An electronics box on the back of a spraying drone needs a lid that keeps out sun, crop spray and a daily water jet. The datum is the centre of the box's rim, z outward. The rim measures 116 x 86 mm outside with 6 mm corners. On it lies a foam gasket of the same outline, 4 mm wide, that must be squeezed from 3 to 2 mm all round. Inside, a circuit board of 106 x 56 mm rests on four posts with 2.3 mm pilot bores. Its upper face is at z = -12.4 and its 3.2 mm holes are at x = ±46, y = ±21. The board has no other fixing, and must not rattle. Three cable glands and a socket stand out of the box's long wall at -y, their axes 11 mm below the rim and their hexagons 15 mm across flats. We build 12,000 boxes a year, and the lid must come off for service.

One set of screws can do both jobs here: shut the lid and hold the board. The lid therefore has four posts, 7.2 mm in diameter and 14.4 mm long, over the board's holes. They meet the board when the lid's underside is 2 mm above the rim, so they also set the gasket's squeeze and the screws cannot crush it. Tapping screws pass through 3.4 mm bores in the posts and on into the box.

ASA stands sunlight without paint, and a plain two-part mould makes the shape. The top is 2.5 mm thick. A skirt hangs 5 mm from it, about 3 mm past the rim, with 0.4 mm of clearance a side at its mouth. It shields the foam from a direct jet and centres the lid while the screws are started. It clears the hexagons of the glands and the socket by 0.5 mm if each has a flat toward the rim. A corner there would stand about 0.7 mm in its way and hold the lid open, so they must be tightened with a flat toward the rim. The screw heads lie inside the gasket with no seal of their own, so they must be tested under the jet.

The part in FreeCAD (millimetres):

```python
"""Payload lid. z = 0 is its underside, 2 mm above the box's rim."""

import math

import FreeCAD as App
import Part
from FreeCAD import Vector

DRAFT = 1
GASKET_GAP = 2


def corners4(a, b):
    return [(a, b), (-a, b), (-a, -b), (a, -b)]


BOARD_T = 1.6
HUB_BOX = (116, 86, 26)
PAYLOAD_SCREWS = corners4(46, 21)
PAYLOAD_BOARD_Z = 12


def outline(plan, z):
    """A closed wire round a centred plan (width, height, radius)."""
    width, height, radius = plan
    x, y = width / 2, height / 2
    u, v = x - radius, y - radius
    up = Vector(0, 0, 1)
    return Part.Wire([
        Part.makeLine(Vector(x, -v, z), Vector(x, v, z)),
        Part.makeCircle(radius, Vector(u, v, z), up, 0, 90),
        Part.makeLine(Vector(u, y, z), Vector(-u, y, z)),
        Part.makeCircle(radius, Vector(-u, v, z), up, 90, 180),
        Part.makeLine(Vector(-x, v, z), Vector(-x, -v, z)),
        Part.makeCircle(radius, Vector(-u, -v, z), up, 180, 270),
        Part.makeLine(Vector(-u, -y, z), Vector(u, -y, z)),
        Part.makeCircle(radius, Vector(u, -v, z), up, 270, 360),
    ])


def inset(plan, by):
    """The same outline, every side moved in by that much."""
    width, height, radius = plan
    return width - 2 * by, height - 2 * by, radius - by


def lean(length, draft=DRAFT):
    return abs(length) * math.tan(math.radians(draft))


def pad(plan, start, end, draft):
    """Extrudes an outline from start to end; it narrows on the way."""
    top = inset(plan, lean(end - start, draft))
    return Part.makeLoft([outline(plan, start), outline(top, end)], True, True)


def peg(places, d, start, end, draft):
    """Round bosses, or cored holes, of diameter d at start."""
    return [
        Part.makeCone(d / 2, d / 2 - lean(end - start, draft), abs(end - start),
                      Vector(x, y, start), Vector(0, 0, end - start))
        for x, y in places
    ]


PAYLOAD_PLAN = (*HUB_BOX[:2], 6)
SKIRT = 5


def make_payload_lid():
    reach = PAYLOAD_BOARD_Z + BOARD_T - HUB_BOX[2] - GASKET_GAP
    lid = pad(inset(PAYLOAD_PLAN, -2.5), -SKIRT, 2.5, DRAFT)
    lid = lid.cut(pad(inset(PAYLOAD_PLAN, -0.4), -SKIRT, 0, DRAFT))
    lid = lid.multiFuse(peg(PAYLOAD_SCREWS, 7.2, 0, reach, DRAFT)).removeSplitter()
    lid = lid.cut(peg(PAYLOAD_SCREWS, 3.4, 2.5, reach, 0.5))
    return lid


result = make_payload_lid()
Part.show(result)
```
